A rotary dial finds its first station when one long bolt passes over an inductive sensor. Design the sensor's holder.

Datum: the point on the deck straight below the sensor's axis.
- Two M5 threads in the deck at x 45, y ±10.
- Sensor: M12 x 1 barrel pointing up, threaded for 44 mm down from its face, held by two nuts 18 mm across flats. Weight 25 g.
- The bolt's tip passes at z 166.5; the gap to the sensor's face is to be 1.5 mm and adjustable.
- The dial's axis stands at x 209, y 299. A fixed ring plate of 392 mm inner radius about that axis lies at z 140 to 152 and must not be touched.
- Inside that ring, other moving parts near the sensor stay above z 175.
- One per machine, 12 a year, in a dry room.

With a 25 g sensor there is no load to speak of; the bracket only has to hold a height. A 3 mm aluminium strip, 40 mm wide, laser-cut and bent twice into a Z, does that in one piece.

The foot points away from the sensor, so both M5 screws can be reached from above. The web rises beside the sensor, and the upper flange has its top at z 146 with a 12.5 mm hole. The sensor's face then stands 19 mm above it, at 165, which gives the 1.5 mm gap. The two nuts set it finely.

The upper flange ends 14 mm beyond the sensor's axis, enough for a nut with a corner radius of 10.4 mm. It can't be much longer: its outer corner lies 389.4 mm from the dial's axis, 2.6 mm inside the ring plate.

CAD program (CadQuery, mm):

```python
"""Sensor bracket. Holds the home sensor under the dial; drawn about the sensor."""

import cadquery as cq

BOTH = (-1, 1)

CLEAR = {3: 3.4, 4: 4.5, 5: 5.5, 6: 6.6, 8: 9, 10: 11, 12: 13.5}
THICK = 3
HOME_SENSOR_Z = 146  # the upper flange's top; the sensor's face stands 19 above it, 1.5 under the long bolt

HOME_BOLTS = [(45, s * 10) for s in BOTH]

# the sheet's section, bent with an inside radius of one thickness
bracket = (
    cq.Workplane("XZ")
    .moveTo(58, 0)
    .lineTo(28, 0)
    .tangentArcPoint((-2 * THICK, 2 * THICK))
    .lineTo(22, HOME_SENSOR_Z - 2 * THICK)
    .tangentArcPoint((-THICK, THICK))
    .lineTo(-14, HOME_SENSOR_Z - THICK)
    .lineTo(-14, HOME_SENSOR_Z)
    .lineTo(19, HOME_SENSOR_Z)
    .tangentArcPoint((2 * THICK, -2 * THICK))
    .lineTo(25, 2 * THICK)
    .tangentArcPoint((THICK, -THICK))
    .lineTo(58, THICK)
    .close()
    .extrude(20, both=True)
)

bracket = (
    bracket.faces(">Z")
    .workplane(origin=(0, 0, 0))
    .pushPoints(HOME_BOLTS)
    .hole(CLEAR[5])
    .pushPoints([(0, 0)])
    .hole(12.5)
)

result = bracket
```
